This pedestal carries the motor end of a tilting machine and houses its connectors. Datum: the centre of its foot.

It stands on a steel floor plate; a steel cap plate lies on top, with its underside 270 mm up. The pedestal is welded to both, and its cables leave through a window in each: 72 × 150 mm in the floor plate, 64 × 40 mm in the cap. Through the cap come 5,200 N·m about the machine's long axis and about 6 kN downward, 136 mm inboard of the centre.

The outboard wall takes a 170 × 160 mm connector plate, centred 168 mm up, held by four M6 screws at ±75 mm across and ±70 mm up and down. Its sockets fill an area of 114 × 92 mm and reach 36 mm behind the plate, with cable loops behind them that need room. An M8 earth stud goes in the same wall, 68 mm up and 30 mm to one side.

Shop floor, 120 a year.

Box section gives a stiff post and a cable housing in one piece. I take S235, 200 × 300 × 10 mm, sawn to 270 mm, with the 300 mm side across the machine to resist the large moment. Its section modulus that way is about 800 cm³, so 5,200 N·m makes 6.5 MPa; the overhung 6 kN adds about 2 MPa.

The connector window is milled, 130 × 120 mm with 10 mm corners. It clears the sockets by 8 mm at the sides and lies in the wall that bending loads least. The connector plate overlaps it by 20 mm all round, which leaves room for the four M6 threads.

The 10 mm wall is thick enough to tap directly for these screws and for the M8 earth stud, so no nuts need to be welded inside. Two 8 mm holes in the opposite wall hold the column down while the window is milled.

The model, in build123d:

```python
"""Drive column."""

from build123d import *

plate_16 = 15.88
plate_19 = 19.05


def corners(x, y):
    return [(x, y), (-x, y), (-x, -y), (x, -y)]


tube_h = 100
base_z = plate_16 + tube_h
sole_z = base_z + plate_16
column_l = 200
column_w = 300
column_wall = 10
column_r = 13
drive_cap_z = 421
drive_column_h = drive_cap_z - plate_19 - sole_z
tooling_d = 8
drive_tooling = [(50, 22), (50, 46)]  # opposite the connectors, from their middle; they hold the column for milling
panel_z, panel_window = 300 - sole_z, (130, 120, 10)  # height of the connectors' middle; width, height and corner radius of their window in the end wall
panel_screws = corners(75, 70)
earth_y, earth_z = -30, 200 - sole_z  # M8 stud under the connectors
DOWN = (Align.CENTER, Align.CENTER, Align.MAX)


def edge(at, outward):
    """A plane on a wall's outer face, from which a hole goes inward."""
    return Plane(at, z_dir=outward)


def pocket(diameter, depth):
    Cylinder(diameter / 2, depth, align=DOWN, mode=Mode.SUBTRACT)


def box_section(width, height, wall, radius):
    with BuildSketch() as section:
        RectangleRounded(width, height, radius)
        RectangleRounded(width - 2 * wall, height - 2 * wall, radius - wall, mode=Mode.SUBTRACT)
    return section.sketch


end_wall = Plane((-column_l / 2, 0, panel_z), (0, -1, 0), (-1, 0, 0))


def column(height, wall, screw):
    """A length of box section with a window in one wall, and threads round it."""
    with BuildPart() as post:
        extrude(box_section(column_l, column_w, column_wall, column_r), height)
        with BuildSketch(wall):
            RectangleRounded(*panel_window)
        extrude(amount=-column_wall, mode=Mode.SUBTRACT)
        with Locations(wall), Locations(*panel_screws):
            pocket(screw, column_wall + 1)
    return post.part


with BuildPart() as post:
    add(column(drive_column_h, end_wall, 6))
    with Locations(edge((-column_l / 2, earth_y, earth_z), (-1, 0, 0))):
        pocket(8, column_wall + 1)
    with Locations(*[edge((column_l / 2, y, panel_z + z), (1, 0, 0)) for y, z in drive_tooling]):
        pocket(tooling_d, column_wall + 1)

result = post.part
```
